- Job: lets a bolt clamp a plate to a thin round tube without flattening the tube.
- Tube: aluminium, 16 mm outside, 1.2 mm wall. Its plate side has a 4.5 mm hole; the opposite side has a 7.1 mm hole, through which this piece goes in.
- Bolt: M4, its head on the plate. The nut, 7 mm across flats, sits on the side of the larger hole.
- Clamping force: about 2.5 kN.
- Place: landing gear of a spraying drone, wet and shaken.
- Needed: 6,000 a year.

The nut should press on this piece and not on the tube's crown. So it is a ring that passes through both walls of the tube and stands on the plate itself.

Its diameter is 7 mm, to enter the 7.1 mm hole. Its length is 15.9 mm, 0.1 mm less than the tube's diameter.

A 4.5 mm bore clears the bolt and leaves 22.6 mm² of metal. At 2.5 kN that is 111 MPa, which 6061-T6 aluminium carries easily. The ring is turned and parted off in one chucking, then tumbled.

A shorter ring, standing on the inside of the plate-side wall, could leave the 4.5 mm hole there as it is. Its edge, 3.5 mm off centre, would meet the curved inner wall 5.8 mm from the tube's axis (√(6.8² − 3.5²)), so it would be 13.8 mm long. But it wouldn't save that wall. Its flat foot would touch the curve at two points only, 3.5 mm either side of the crown that rests on the plate. Each point would bend the wall with 1.25 kN × 3.5 mm = 4.4 N m. A 1.2 mm wall of 6061-T6 yields right through at about 0.1 N m per millimetre of tube (276 MPa × 1.2² / 4), so some 44 mm of tube would have to help, and only a few would. The wall would give way toward the plate, 0.8 mm below it at those points, and the bolt would go slack.

So the tube's designer is asked to drill it 7.1 mm right through, and whoever chooses the bolts to add a 9 mm M4 washer under each nut. The washer nips the tube by 0.1 mm, which keeps it from rattling, and the ring takes the rest of the pull. The washer is 0.8 mm thick, so at the 3 mm radar plate the present 25 mm bolt would end only 0.3 mm past the 5 mm lock nut (3 + 15.9 + 0.8 + 5 = 24.7 mm), too little for the nut to lock surely. 30 mm bolts are asked for there; at the 2 mm pump tray 25 mm still does.

CAD program (CadQuery, mm):

```python
"""Brace sleeve."""

import cadquery as cq

BRACE_SLEEVE = (7, 4.5, 15.9)  # stands on the plate, 0.1 mm shorter than the tube is wide, so that the nut's washer nips the tube

outside, bore, length = BRACE_SLEEVE

result = cq.Workplane("XY").circle(outside / 2).circle(bore / 2).extrude(length)
```
